A toy's spring motor races when its wheels leave the floor. This part must hold it back by being knocked to and fro. Origin: its pivot; x rearward, y up, z along the pivot.

A nylon star turns about (−4.13, 1.50) at z −1.55 to −0.45. It has ten flat-flanked teeth, 3.1 tip and 2.25 root radius. Hold it near 1,000 rpm against up to 0.6 N mm.

Walls at z −4.8 (1.3 thick) and −0.2 (1.1 thick) have 1.3 holes. Keep clear, while moving, of a 2.0 spindle at (−3.96, −3.39) with a 7.5 wheel on it up to z −1.8, a 2.9 boss at (1.52, −2.97) and a 3.1 hub at (−8.28, −7.47). The case ends at x 1.9 and y 4.8, and its floor slopes from (−5.4, −8.7) to (−1.3, −6.9). Make 300,000 a year.

What slows the star is the inertia it has to reverse at each tooth. Zinc weighs 6.6 g/cm³ against 1.4 for acetal, so the same outline has nearly five times the inertia. Die casting gives the shape and both journals in one step.

Two pallets with 0.25 end radii stand 90° apart round the star, two and a half of its teeth. When one is pushed out, the other enters a gap. The swing is meant to be about 9° each way, ended by the star's roots. They stop it at 9.8° with the shafts centred, and at nearly 12° when both have given way by their 0.05 of play. A bob 1.4 wide with the middle of its toe at (−5.4, −6.6) would meet the sloping floor at 9.9°, so this one is 1.1 wide, with the middle of its toe at (−5.7, −6.45). It stays 0.1 clear of floor and spindle through that whole swing, for about 18% less inertia than the wider bob and a star some 10% faster.

The weight sits far out, where it counts most: an arm passes between spindle and boss to a boot-shaped bob whose toe is 8.6 mm from the pivot. The anchor is 1.1 thick, level with the star. It stands 0.25 above the wheel below. With 0.15 of play at every shoulder the two shafts could float 0.3 together and the flat faces touch, which the brief forbids. The spindle's lower shoulder is therefore 0.1 longer, with 0.05 of play: the two shafts float 0.2 together, and 0.05 is left between the faces. Journals of 1.2 run in the walls.

The model, in build123d:

```python
"""Rocker."""

import math
from build123d import *

END_PLAY = 0.15  # at each end of a shaft
LOW_PLAY = 0.05  # but under this one's lower shoulder, so that the anchor can't sink onto the wheel below
GAP = 0.2  # between pieces that slide past each other
LEAD_IN, MOUTH = 0.25, 0.2  # on pins and hubs, and on bearings and journals
WHEEL_D = 15.0
WINDER = Vector(-8.9, 12.2)
AXLE = Vector(0.7, WHEEL_D / 2)
MODULE = 0.4
FINE_MODULE = 0.35
CLUTCH_TEETH, MIDDLE_TEETH, THIRD_TEETH, PINION_TEETH = 32, 24, 20, 8
THIRD_ANGLE, ESCAPE_ANGLE, ROCKER_ANGLE = -19, 92, -20  # each shaft as seen from the one before
JOURNAL_D = 1.2
JOURNAL_LENGTH = 1.45
SHOULDER_D = 2.0
STAR_WIDTH = 1.1
STAR_TEETH = 10
ROCKER_REACH = 4.4
ROCKER_ROOT = 1.2
ROCKER_ARM = 0.8
PALLET_SPAN, PALLET_AT, PALLET_LENGTH, PALLET_R = 2.5, 3.1, 0.9, 0.25
BOB_D, BOB_HEEL, BOB_TOE = 1.1, Vector(-1.3, -5.4), Vector(-5.7, -6.45)  # from the rocker's pivot; clears floor and spindle up to 12 degrees
CASE_HALF = 6.1
BEARING_WALL = 1.3
SPRING_JOINT = 0.9
PARTITION = 1.1
FLOOR = BEARING_WALL - CASE_HALF
CEILING = SPRING_JOINT - PARTITION
TEETH_IN = 0.1
TOP_PLANE = CEILING - END_PLAY - TEETH_IN
STAR_PLANE = TOP_PLANE - STAR_WIDTH
UP = (Align.CENTER, Align.CENTER, Align.MIN)


def polar(r, degrees):
    return Vector(r * math.cos(math.radians(degrees)), r * math.sin(math.radians(degrees)))


def bearing(way):
    return math.degrees(math.atan2(way.Y, way.X))


def centres(wheel, module=MODULE):
    return module * (wheel + PINION_TEETH) / 2


FIRST_MESH, AXLE_MESH, SPAN = centres(CLUTCH_TEETH), centres(MIDDLE_TEETH), (AXLE - WINDER).length
MIDDLE_ANGLE = bearing(AXLE - WINDER) + math.degrees(math.acos((FIRST_MESH**2 + SPAN**2 - AXLE_MESH**2) / (2 * FIRST_MESH * SPAN)))
MIDDLE = WINDER + polar(FIRST_MESH, MIDDLE_ANGLE)
THIRD = MIDDLE + polar(AXLE_MESH, THIRD_ANGLE)
ESCAPE = THIRD + polar(centres(THIRD_TEETH, FINE_MODULE), ESCAPE_ANGLE)
ROCKER = ESCAPE + polar(ROCKER_REACH, ROCKER_ANGLE)


def web(a, a_d, b, b_d):
    """Two discs and the web between their tangents."""
    lean = math.degrees(math.acos((a_d - b_d) / 2 / (b - a).length))
    left, right = polar(0.5, bearing(b - a) + lean), polar(0.5, bearing(b - a) - lean)
    with BuildSketch() as outline:
        Polygon(a + right * a_d, b + right * b_d, b + left * b_d, a + left * a_d, align=None)
        for at, d in ((a, a_d), (b, b_d)):
            with Locations(at):
                Circle(d / 2)
    return outline.sketch


def peg(d, length, lead_in=LEAD_IN, nose=None):
    """A pin on z = 0 with a lead-in at its tip, which may be drawn out to a long nose."""
    with BuildPart() as pin:
        with BuildSketch(Plane.XZ):
            Polygon((0, 0), (d / 2, 0), (d / 2, length - (nose or lead_in)), (d / 2 - lead_in, length), (0, length), align=None)
        revolve(axis=Axis.Z)
    return pin.part


def layer(outline, z_from, z_to):
    with BuildPart() as prism:
        extrude(Plane.XY.offset(z_from) * outline, amount=z_to - z_from, dir=(0, 0, 1))
    return prism.part


def spindle():
    """A cast shaft with a shoulder and a journal at each end; the journals reach through the walls."""
    with BuildPart() as shaft:
        with Locations((0, 0, FLOOR + LOW_PLAY)):  # the lower journal starts inside it, and its tip stays flush with the case
            Cylinder(SHOULDER_D / 2, CEILING - FLOOR - END_PLAY - LOW_PLAY, align=UP)
        with Locations((0, 0, CEILING - END_PLAY), Location((0, 0, FLOOR + END_PLAY), (180, 0, 0))):
            add(peg(JOURNAL_D, JOURNAL_LENGTH, MOUTH))
    return shaft.part


def rocker_outline():
    """An anchor whose pallets span two and a half teeth and move straight in and out, and a boot-shaped bob that gives it
    inertia: it holds the star to 660 to 1,320 rpm."""
    star, span = ESCAPE - ROCKER, PALLET_SPAN * 180 / STAR_TEETH
    with BuildSketch() as rocker:
        for way in (1, -1):
            pallet, elbow = (star + polar(r, ROCKER_ANGLE + way * span) for r in (PALLET_AT, PALLET_AT + PALLET_LENGTH))
            shoulder = star + polar(ROCKER_REACH, ROCKER_ANGLE + way * span * 2 / 3)
            add(web(Vector(), ROCKER_ROOT, shoulder, ROCKER_ARM + GAP))
            add(web(shoulder, ROCKER_ARM + GAP, elbow, ROCKER_ARM))
            add(web(elbow, ROCKER_ARM, pallet, 2 * PALLET_R))
        add(web(shoulder, ROCKER_ARM + GAP, BOB_HEEL, BOB_D))
        add(web(BOB_HEEL, BOB_D, BOB_TOE, BOB_D))
    return rocker.sketch


with BuildPart() as rocker:
    add(spindle())
    add(layer(rocker_outline(), STAR_PLANE, TOP_PLANE))

result = rocker.part
```
